An 80 mm fan on the roof of a lamp house blows upward, and ultraviolet light comes up with the air. Design a cover that keeps this light from anyone in front of or beside the machine and sends the air to the back.

Heights count from the roof, places from the fan's axis. The fan is 25 mm high with an outlet of 76 mm. A sheet hood surrounds it; the hood's top lies at 21.5 mm and has an opening 102 mm wide and 84 mm deep. Two pillars with M3 threads end at 45 mm, at 44.5 mm to the left and right of the axis.

The fan moves 1 m³/min against about 100 Pa, at some 50 °C. The illuminator in front of it is 74 mm high; stay below that. We need 30 a year.

Light goes straight and air can turn, so I put a lid over the outlet and leave one side open. The cowl is a box of 106 x 106 mm with a top and three sides, open at the back.

- **Height.** The top rests on the pillars, 20 mm above the fan. The sides reach down 25 mm to the hood, so no gap is left under them.
- **Air.** The rear opening is 103 x 23.5 mm = 2420 mm². If all the air leaves there, it flows at 0.0167 / 0.00242 = 6.9 m/s. That takes about 0.5 x 1.1 x 6.9² = 26 Pa of the fan's 100.
- **Width.** The sides stand just outside the hood's 102 mm opening. At the back the top reaches 15 mm past the outlet's edge.

It is laser-cut from 1.5 mm mild steel, bent on three sides and painted. The two front corners are not welded, and the bends leave slits of about 2 mm there. These face forward and to the sides, in view of the outlet, so left open they would let ultraviolet light out toward people there. I therefore have both filled with opaque black silicone over their full height, about 25 mm, after painting and before the cowl is fitted. The silicone is pressed in from inside and laps about 3 mm onto both sheets, so that it holds; it bears the warm air and the ultraviolet light. Whether any light that still gets out matters is to be tested. Two M3 screws through the top hold it.

The model, in CadQuery:

```python
"""Fan cowl. Light trap well clear of the fan's outlet, open at the back; it stands on the hood."""

import cadquery as cq

CLEARANCE = {3: 3.4, 4: 4.5, 5: 5.5, 6: 6.6, 8: 9}
SHEET = 1.5
HOOD_POST = 20
COWL_HALF, COWL_POST, COWL_POSTS = 53, 45, [(-44.5, 0), (44.5, 0)]

half, foot, top, corner = COWL_HALF, HOOD_POST + SHEET, COWL_POST + SHEET, 2 * SHEET

# Bent sheet: each bend has an inside radius of one thickness.
sides = (
    cq.Workplane("XZ", origin=(0, half, 0))
    .moveTo(half, foot)
    .lineTo(half, top - corner)
    .tangentArcPoint((half - corner, top), relative=False)
    .lineTo(corner - half, top)
    .tangentArcPoint((-half, top - corner), relative=False)
    .lineTo(-half, foot)
    .lineTo(SHEET - half, foot)
    .lineTo(SHEET - half, top - corner)
    .tangentArcPoint((corner - half, top - SHEET), relative=False)
    .lineTo(half - corner, top - SHEET)
    .tangentArcPoint((half - SHEET, top - corner), relative=False)
    .lineTo(half - SHEET, foot)
    .close()
    .extrude(2 * half - corner)
)
front = (
    cq.Workplane("YZ", origin=(corner - half, 0, 0))
    .moveTo(0, top)
    .lineTo(corner - half, top)
    .tangentArcPoint((-half, top - corner), relative=False)
    .lineTo(-half, foot)
    .lineTo(SHEET - half, foot)
    .lineTo(SHEET - half, top - corner)
    .tangentArcPoint((corner - half, top - SHEET), relative=False)
    .lineTo(0, top - SHEET)
    .close()
    .extrude(2 * (half - corner))
)

# Clearance holes for screws.
holes = (
    cq.Workplane("XY", origin=(0, 0, top))
    .pushPoints(COWL_POSTS)
    .circle(CLEARANCE[3] / 2)
    .extrude(-SHEET)
)

# After painting, opaque black silicone fills the slits at the two front corners; it is not modelled.
result = sides.union(front).cut(holes)
```
